Steam leaves a microwave oven's cavity through holes in its left wall and must reach slots in the oven's rear plate without wetting the space between. Design the passage. Measure from the centre of the hole field, on the wall's outer face.

- The holes cover 49 mm front to back and 83 mm in height, with 1,700 mm² open.
- The rear plate's inner face is 54.8 mm behind. Its slots lie 15 to 43 mm out from the wall and cover 91 mm in height, centred on the holes.
- The wall ends at the rear plate in a flange 0.6 mm thick, which stands out 13.4 mm.
- The body's side is 60 mm out from the wall.
- A thermal cut-out, with a flange 32 x 18 mm and two holes 24 apart, must sense the exhaust's heat from outside, above the holes.
- Exhaust air up to 220 °C, moist and greasy. 100,000 a year.

I make a hood that lies on the wall and is open only at the rear. Inside it is 96 mm high and 44 deep, so it covers both the hole field and the slots. Its section is about 4,200 mm², and still 2,900 beside the wall's flange, so it doesn't throttle the holes' 1,700. It leaves 15 mm to the body's side.

The sheet is 0.6 mm low-carbon steel, powder coated after welding. A one-ended hood is awkward to draw, so a closed box 120 mm long is drawn, restruck and then cut off at the rear. The cut has a step: near the wall it stops short of the wall's flange, and further out it runs on to 0.3 mm from the rear plate.

A 14 mm flange round the other three sides takes the spot welds. The corners have a radius of 16 for the draw and still clear the outermost holes. The flat top seats the cut-out, with two 2.2 mm pilot holes pierced by a cam.

The hood's floor lies 2.5 mm below the lowest slot, so condensed steam would run into the body if the 0.3 mm gap at the rear stayed open. After coating, and before the body's cover goes on, a 3 mm bead of silicone sealant for 300 °C closes this gap along the top, the outer side and the bottom. It runs on along the lower flange's edge and round its front corner. Water then stands at most 2.5 mm deep on the floor and leaves by the lowest slot, whose edge is 4 mm below the lowest holes, so it doesn't run back into the cavity.

CAD program (FreeCAD, mm):

```python
"""Exhaust duct.

The origin lies on the wall's outer face, 26 mm behind the centre of the hole field.
x points to the rear, y down and z out from the wall.
"""

import FreeCAD as App
import Part
from FreeCAD import Vector

THIN = 0.6
SHEET = 0.8
PLAY = 0.3
DRAW_R = 2.5
SMALL = 2.9  # tapping screws
PILOT = {SMALL: 2.2}  # plain holes in sheet, where the maker draws a collar round each
FRONT = 34
CAVITY_D = 365
LAP = 12
BEHIND = FRONT + SHEET
BACK = BEHIND + CAVITY_D
EXHAUST_Y, DUCT_L, DUCT_H, DUCT_D, DUCT_R = 345, 120, 96, 44, 16
CUTOUT_EARS = 24
DUCT_Y = EXHAUST_Y + DUCT_L / 2 - 34


def pair(middle, apart):
    return middle - apart / 2, middle + apart / 2


def block(w, h, deep, corner, z):
    """A box centred on the z axis, standing at z, with its upright edges rounded."""
    box = Part.makeBox(w, h, deep, Vector(-w / 2, -h / 2, z))
    upright = [e for e in box.Edges if abs(e.Vertexes[0].Z - e.Vertexes[-1].Z) > deep / 2]
    return box.makeFillet(corner, upright)


def edges_at(shape, z, w, h):
    """The edges that lie at height z, within w by h about the z axis."""
    return [
        e for e in shape.Edges
        if all(abs(v.Z - z) < 0.01 and abs(v.X) < w / 2 and abs(v.Y) < h / 2 for v in e.Vertexes)
    ]


def cup(w, h, deep, corner, flange, t):
    """A drawn cup, by its inside, standing on its flange."""

    def form(grow):
        """The solid within one skin of the sheet, with its flange."""
        brim = block(w + 2 * flange, h + 2 * flange, 2 * t, corner + flange, grow - 2 * t)
        body = block(w + 2 * grow, h + 2 * grow, deep + grow, corner + grow, 0)
        body = body.makeFillet(DRAW_R + grow, edges_at(body, deep + grow, w + flange, h + flange))
        body = body.fuse(brim).removeSplitter()
        root = edges_at(body, grow, w + flange, h + flange)
        return body.makeFillet(DRAW_R + t - grow, root)

    return form(t).cut(form(0))


end, step = BACK - PLAY - DUCT_Y, LAP + 2

# open at the rear, where it steps over the wall's flange; a bead of sealant closes the gap that PLAY leaves
outline = [(end - THIN, 0), (DUCT_L, 0), (DUCT_L, 2 * DUCT_D), (end, 2 * DUCT_D), (end, step), (end - THIN, step)]
rear = Part.Face(
    Part.makePolygon([Vector(x, DUCT_H, z) for x, z in outline + outline[:1]])
).extrude(Vector(0, -2 * DUCT_H, 0))

# screw holes for the cut-out
screws = [
    Part.makeCylinder(PILOT[SMALL] / 2, 12, Vector(x, -DUCT_H / 2 - 6, DUCT_D / 2), Vector(0, 1, 0))
    for x in pair(EXHAUST_Y - DUCT_Y, CUTOUT_EARS)
]

result = cup(DUCT_L, DUCT_H, DUCT_D, DUCT_R, LAP + 2, THIN).cut(rear).cut(screws).removeSplitter()
Part.show(result)
```
